It closes one end of a guide block and sends four rows of 4 mm balls back through the body. Positions are (sideways from the rail's centre, above the bed), in mm.

- Body: flat end face; M3 threads at (±19, 22.5) in sockets 5.5 wide, 2 deep.
- Balls leave the rail's grooves at (±9, 19.4) and (±12, 14) and return at (±9, 27.4) and (±20, 13.6). Block speed 1.5 m/s.
- Inner walls of the turns: separate half spools, radius 2.7, width 5.4, midway between. Grease runs through their hollow cores, radius 0.8, and out by jets to the balls.
- Three steel strips end in tabs 5 x 0.91, standing out 2.3, at (0, 21.4) and (±16.3, 9.4); they mustn't rock.
- Rail: 23 wide, 18 high, waisted; no contact.
- M6 x 0.75 grease nipple at (0, 26), feeding every turn.
- Seal plate outside, with 2.1 holes at (±10, 25).
- Stay 6 above the bed.
- Oil mist, changing humidity; 200,000 a year.

Four curved ball pockets, a grease channel and three slots in one piece call for injection moulding. PA6-GF30 is stiff and stands oil. Pockets, slots and channel all open at the inner face, where the mould parts.

A turn of 4 mm radius plus half a ball needs over 6 mm of depth, so the cap is 8 mm thick. Each outer wall is a 60 degree vee. Its flanks lift the ball from the rail's groove before it meets the scoop, which starts 3.9 mm in.

The slots have funnels to gather the tabs, then crush ribs 0.1 mm tight to hold them. The underside lies at 7 mm, below the lower slots and clear of the bed.

Spigots 5.4 mm wide enter the body's sockets. One is an oval, 5 mm across, so the cap can swell sideways in damp air. Recesses 5 mm deep in the outer face keep the walls even, and two pips centre the seal.

The part in FreeCAD (millimetres):

```python
"""End cap. Its inner face lies on z = 0."""

import FreeCAD as App
import Part
from FreeCAD import Vector
from math import cos, radians, sin, tan

RAIL_W = 23
RAIL_H = 18
FOOT_H, FOOT_CHAMFER = 6.4, 1
WAIST_W, WAIST_Z, WAIST_R = 14.4, 9.2, 1
HEAD_Z, HEAD_CHAMFER = 15.7, 1.2
EDGE_BREAK = 0.3
BALL_D = 4
GROOVE_R = 0.52 * BALL_D
UPPER_ROW, UPPER_CONTACT, UPPER_RETURN = Vector(9, 19.4), 90, 90
LOWER_ROW, LOWER_CONTACT, LOWER_RETURN = Vector(12, 14), -30, -3
TURN_R, TRACK_D = 4, 4.4
ENTRY_D = 4.6
RAIL_GAP = 0.3  # body and caps to the rail
BODY_BOTTOM = 10
ROOF_Z = 22
SCREW_Y, SCREW_Z = 19, 22.5
SCREW_HOLE = 3.4
SPIGOT_D = 5.4
SPIGOT_H = 1.8
OVAL_W = 5  # one spigot is oval, so that the cap may swell
CAP_T, CAP_W, CAP_TOP, CAP_R = 8, 46.5, 31.5, 1.5
CAP_BOTTOM, CAP_CHAMFER, BOTTOM_DRAFT = 7, 4.2, 3
DRAFT, TURN_DRAFT, PLAY, CORNER_R, FLOOR_R = 0.6, 4, 0.1, 0.6, 0.4
RECESS_AT, RECESS_SIZE, RECESS_DEPTH, BOSS_D = (17.2, 23.6), (9, 12.6), 5, 6.4
CORE_SLOT_Z, CORE_PIN_Z, CORE_SPAN, CORE_D, CORE_DEPTH = 20.7, 29, 10.5, 2, 4  # round the port
LEG_CORE = Vector(11, 9.5)
VEE_ANGLE, VEE_R, NOSE_DEPTH = 60, 1.75, 3.9  # a turn's flanks lift the balls clear of the scoop's blunt nose
RIB_D, RIB_PITCH, GRIP = 0.8, 4, 0.1  # crush ribs hold the return guides and the retainers' tabs
PIP_Y = 10
PIP_Z = 25
PIP_D = 2
PIP_H = 0.8
GUIDE_R, GUIDE_W, GUIDE_PINCH = 2.7, 5.4, 0.02  # the body's end face presses each return guide onto its seat
PORT_Z = 26
PORT_D = 6
PORT_DEPTH = 5
FEED_D, CHANNEL_W, CHANNEL_DEPTH = 3, 1.6, 1.5
CHANNEL_LEAD = 4.5  # straight run into a return guide
SHEET_T = 0.91
BODY_GAP = 0.15  # the caps alone place the strips
TAB_W = 5
SLOT_DEPTH, FUNNEL, FUNNEL_ANGLE = 2.6, 0.3, 30
LOWER_TAB_Y = 16.3


def polar(length, angle):
    return Vector(cos(radians(angle)), sin(radians(angle))) * length


# The right half's rows; the left half mirrors them
ROWS = [(UPPER_ROW, UPPER_CONTACT, UPPER_RETURN), (LOWER_ROW, LOWER_CONTACT, LOWER_RETURN)]
RAIL_GROOVES = [row + polar(GROOVE_R - BALL_D / 2, contact) for row, contact, _ in ROWS]
TURNS = [App.Placement(row + polar(TURN_R, back), App.Rotation(Vector(0, 0, 1), back)) for row, _, back in ROWS]
SCREWS = [Vector(side * SCREW_Y, SCREW_Z) for side in (1, -1)]
PIPS = [Vector(side * PIP_Y, PIP_Z) for side in (1, -1)]
UPPER_TAB = Vector(0, ROOF_Z - BODY_GAP - SHEET_T / 2)
LOWER_TAB = Vector(LOWER_TAB_Y, BODY_BOTTOM - BODY_GAP - SHEET_T / 2)
CAP_UNDERSIDE = App.Placement(Vector(0, CAP_BOTTOM), App.Rotation(Vector(1, 0, 0), -BOTTOM_DRAFT))


def symmetric(*half):
    """A section's corners from those of its right half; a third number rounds that corner."""
    return [*half, *[(-y, *rest) for y, *rest in reversed(half)]]


def grown(corners, gap):
    """The corners of a counterclockwise section after all its sides move out by gap."""
    moved = []
    for i, (x, y, *radius) in enumerate(corners):
        point = Vector(x, y)
        ahead = (point - Vector(*corners[i - 1][:2])).normalize()
        onward = (Vector(*corners[(i + 1) % len(corners)][:2]) - point).normalize()
        shift = gap / (1 + ahead.dot(onward))
        change = gap if ahead.cross(onward).z > 0 else -gap
        moved.append((x + (ahead.y + onward.y) * shift, y - (ahead.x + onward.x) * shift,
                      *[r + change for r in radius]))
    return moved


def path(corners, z):
    """Edges at height z from the first corner to the last, which are both sharp."""
    points = [Vector(*corner[:2], z) for corner in corners]
    curves, start = [], points[0]
    for i, point in enumerate(points[1:], 1):
        if len(corners[i]) == 2:
            curves.append(Part.LineSegment(start, point))
            start = point
            continue
        radius = corners[i][2]
        ahead = (point - points[i - 1]).normalize()
        onward = (points[i + 1] - point).normalize()
        half = ahead.getAngle(onward) / 2
        first = point - ahead * (radius * tan(half))
        last = point + onward * (radius * tan(half))
        middle = point + (onward - ahead).normalize() * (radius / cos(half) - radius)
        curves += [Part.LineSegment(start, first), Part.Arc(first, middle, last)]
        start = last
    return [curve.toShape() for curve in curves]


def outline(corners, z=0):
    return Part.Wire(path([*corners, corners[0]], z))


def tapered(corners, height, taper):
    top = grown(corners, -height * tan(radians(taper)))
    return Part.makeLoft([outline(corners), outline(top, height)], True, True)


def break_edge(shape, z, size):
    """Chamfer the edge that lies at height z."""
    return shape.makeChamfer(size, [e for e in shape.Edges if abs(e.CenterOfMass.z - z) < 0.01])


def rail_outline(grooved=False):
    """The rail's section without its raceways"""
    side = RAIL_W / 2
    crown = [(side - HEAD_CHAMFER, RAIL_H)]
    if grooved:
        # The upper grooves cut off these corners, so the chamfers run on into the grooves
        crown = [(UPPER_ROW.x, RAIL_H + side - HEAD_CHAMFER - UPPER_ROW.x), (UPPER_ROW.x, RAIL_H)]
    return symmetric(
        (side - FOOT_CHAMFER, 0), (side, FOOT_CHAMFER), (side, FOOT_H),
        (WAIST_W / 2, WAIST_Z, WAIST_R), (side, HEAD_Z),
        (side, RAIL_H - HEAD_CHAMFER), *crown)


def rail_opening():
    """The gap to the rail is RAIL_GAP at the outer face and widens towards the inner face."""
    gap = RAIL_GAP + CAP_T * tan(radians(DRAFT))
    opening = tapered(grown(rail_outline(grooved=True), gap), CAP_T, DRAFT)
    return opening.cut([
        Part.makeCone(GROOVE_R - gap, GROOVE_R - RAIL_GAP, CAP_T, Vector(side * groove.x, groove.y))
        for groove in RAIL_GROOVES for side in (1, -1)])


def crush_rib():
    return break_edge(Part.makeCylinder(RIB_D / 2, SLOT_DEPTH), 0, RIB_D / 4)


def rib_grid(length, width):
    return [crush_rib().translated(Vector(x * length / 2, y * width / 2)) for x in (-1, 1) for y in (-1, 1)]


def turn_pocket(to_rail):
    """The outer wall of a ball turn, a vee that points at the rail's groove, and the seat of its return guide."""
    apex = Vector(-TURN_R, 0) + polar((TRACK_D - BALL_D) / 2 + BALL_D / 2 / sin(radians(VEE_ANGLE / 2)), to_rail)
    ends = [apex - polar(2 * TURN_R, to_rail + side * VEE_ANGLE / 2) for side in (-1, 1)]
    vee = [(ends[0].x, ends[0].y), (apex.x, apex.y, VEE_R), (ends[1].x, ends[1].y)]
    lean = TURN_R * tan(radians(TURN_DRAFT))
    outer, inner = TRACK_D / 2 - lean, TRACK_D / 2 + lean / 2
    flanks = [(-2 * TURN_R, -outer), (-TURN_R / 2, -inner), (-TURN_R / 2, inner), (-2 * TURN_R, outer)]
    track = Part.Face(outline(vee)).common(Part.Face(outline(flanks))).Faces[0]
    depth, width = GUIDE_R - GUIDE_PINCH, GUIDE_W + PLAY
    seat = Part.Face(outline([(-depth, -width / 2), (0, -width / 2), (0, width / 2), (-depth, width / 2)]))
    track, seat = [face.revolve(Vector(0, 0, 0), Vector(0, 1, 0), 180) for face in (track, seat)]
    # Lead-in from the return bore
    lead_in = Part.makeCone(ENTRY_D / 2, VEE_R, BALL_D / 4, Vector(TURN_R, 0))
    pocket = track.fuse([seat, lead_in]).removeSplitter()
    return pocket.cut(rib_grid(RIB_PITCH, GUIDE_W - GRIP + RIB_D))


def tab_slot():
    """Six ribs grip a retainer's tab behind a funnel."""
    length, width = TAB_W + PLAY, SHEET_T + PLAY
    slot = Part.makeBox(length, width, SLOT_DEPTH, Vector(-length / 2, -width / 2))
    ribs = rib_grid(RIB_PITCH, SHEET_T - GRIP + RIB_D)
    ribs += [crush_rib().translated(Vector(side * (TAB_W - GRIP + RIB_D) / 2, 0)) for side in (-1, 1)]
    x, y = TAB_W / 2 + FUNNEL, SHEET_T / 2 + FUNNEL
    funnel = tapered(symmetric((x, -y), (x, y)), SHEET_T, FUNNEL_ANGLE)
    return slot.cut(ribs).fuse(funnel).removeSplitter()


def cap_passages():
    """What is sunk into the cap's inner face"""
    upper, lower = TURNS
    channel = [Vector(0, PORT_Z), upper.multVec(Vector(0, CHANNEL_LEAD)), upper.multVec(Vector(0, -CHANNEL_LEAD)),
               lower.multVec(Vector(0, CHANNEL_LEAD)), lower.Base]
    # Opening for the rail
    middle = [rail_opening()]
    # Grease channel from the port through all four return guides
    sides = []
    for start, end in zip(channel, channel[1:]):
        run = Part.makeBox((end - start).Length, CHANNEL_W, CHANNEL_DEPTH, Vector(0, -CHANNEL_W / 2))
        place = App.Placement(start, App.Rotation(Vector(1, 0, 0), end - start))
        sides.append(run.transformed(place.toMatrix()))
        sides.append(Part.makeCylinder(CHANNEL_W / 2, CHANNEL_DEPTH, end))
    # Turn pockets; the scoops in the rail's grooves begin at their noses
    for turn, (_, contact, back) in zip(TURNS, ROWS):
        sides.append(turn_pocket(contact + 180 - back).transformed(turn.toMatrix()))
    middle.append(Part.Face(outline(grown(rail_outline(), RAIL_GAP))).extrude(Vector(0, 0, NOSE_DEPTH)))
    middle.append(tab_slot().translated(UPPER_TAB))
    sides.append(tab_slot().translated(LOWER_TAB))
    tip = CORE_D / 2 - RECESS_DEPTH * tan(radians(DRAFT))
    sides.append(Part.makeCone(CORE_D / 2, tip, RECESS_DEPTH, LEG_CORE))
    # Shape.mirror applies a shape's own placement twice; a compound has none
    mirrored = Part.makeCompound(sides).mirror(Vector(0, 0, 0), Vector(1, 0, 0))
    return middle + sides + mirrored.Solids


def recess_outline(inset, z):
    """A rounded rectangle that leaves out the screw's boss"""
    (x, y), (length, width) = RECESS_AT, RECESS_SIZE
    x1, x2 = x - length / 2 + inset, x + length / 2 - inset
    y1, y2 = y - width / 2 + inset, y + width / 2 - inset
    boss, corner = BOSS_D / 2 + inset, CORNER_R - inset
    low, high = SCREW_Z - boss, SCREW_Z + boss
    edges = path([(SCREW_Y, high), (x2, high, corner), (x2, y2, corner), (x1, y2, corner),
                  (x1, y1, corner), (x2, y1, corner), (x2, low, corner), (SCREW_Y, low)], z)
    arc = Part.Arc(Vector(SCREW_Y, low, z), Vector(SCREW_Y - boss, SCREW_Z, z), Vector(SCREW_Y, high, z))
    return Part.Wire([*edges, arc.toShape()])


def core_slot_outline(inset, z):
    x, y, radius = (CORE_SPAN - CORE_D) / 2, CORE_SLOT_Z, CORE_D / 2 - inset
    a, b = Vector(-x, y - radius, z), Vector(x, y - radius, z)
    c, d = Vector(x, y + radius, z), Vector(-x, y + radius, z)
    curves = [Part.LineSegment(a, b), Part.Arc(b, Vector(x + radius, y, z), c),
              Part.LineSegment(c, d), Part.Arc(d, Vector(-x - radius, y, z), a)]
    return Part.Wire([curve.toShape() for curve in curves])


# The section reaches 1 mm too low, for the drafted underside to be cut
cap = tapered(symmetric((CAP_W / 2 - CAP_CHAMFER - 1, CAP_BOTTOM - 1), (CAP_W / 2, CAP_BOTTOM + CAP_CHAMFER),
                        (CAP_W / 2, CAP_TOP, CAP_R)), CAP_T, DRAFT)
below = Part.makeBox(CAP_W, CAP_T, 3 * CAP_T, Vector(-CAP_W / 2, -CAP_T, -CAP_T))
cap = cap.cut(below.transformed(CAP_UNDERSIDE.toMatrix()))
cap = cap.cut(cap_passages())

# Recesses under the seal keep the walls even
floor = CAP_T - RECESS_DEPTH
recess = Part.makeLoft([recess_outline(RECESS_DEPTH * tan(radians(DRAFT)), floor), recess_outline(0, CAP_T)], True, True)
recess = recess.makeFillet(FLOOR_R, [e for e in recess.Edges if abs(e.CenterOfMass.z - floor) < PLAY / 2])
cap = cap.cut([recess, recess.mirror(Vector(0, 0, 0), Vector(1, 0, 0))])
inset = CORE_DEPTH * tan(radians(DRAFT))
cores = [Part.makeLoft([core_slot_outline(inset, CAP_T - CORE_DEPTH), core_slot_outline(0, CAP_T)], True, True)]
cores += [Part.makeCone(CORE_D / 2 - inset, CORE_D / 2, CORE_DEPTH,
                        Vector(side * CORE_SPAN / 2, CORE_PIN_Z, CAP_T - CORE_DEPTH)) for side in (1, -1)]
cap = cap.cut(cores)

# Spigots for the body and pips for the seal
spigot = Part.makeCylinder(SPIGOT_D / 2, SPIGOT_H, SCREWS[0] - Vector(0, 0, SPIGOT_H))
oval = Part.Ellipse(SCREWS[1] + Vector(0, SPIGOT_D / 2), SCREWS[1] + Vector(OVAL_W / 2, 0), SCREWS[1])
oval_spigot = Part.Face(Part.Wire([oval.toShape()])).extrude(Vector(0, 0, -SPIGOT_H))
studs = [break_edge(stud, -SPIGOT_H, EDGE_BREAK) for stud in (spigot, oval_spigot)]
for pip in PIPS:
    stud = Part.makeCylinder(PIP_D / 2, PIP_H, pip + Vector(0, 0, CAP_T))
    studs.append(break_edge(stud, CAP_T + PIP_H, EDGE_BREAK))
cap = cap.fuse(studs)

# Screw holes and grease port
holes = [Part.makeCylinder(SCREW_HOLE / 2, 3 * CAP_T, screw - Vector(0, 0, CAP_T)) for screw in SCREWS]
holes.append(Part.makeCylinder(FEED_D / 2, 3 * CAP_T, Vector(0, PORT_Z, -CAP_T)))
holes.append(Part.makeCylinder(PORT_D / 2, 2 * PORT_DEPTH, Vector(0, PORT_Z, CAP_T - PORT_DEPTH)))
cap = cap.cut(holes)

result = cap.removeSplitter()
Part.show(result)
```
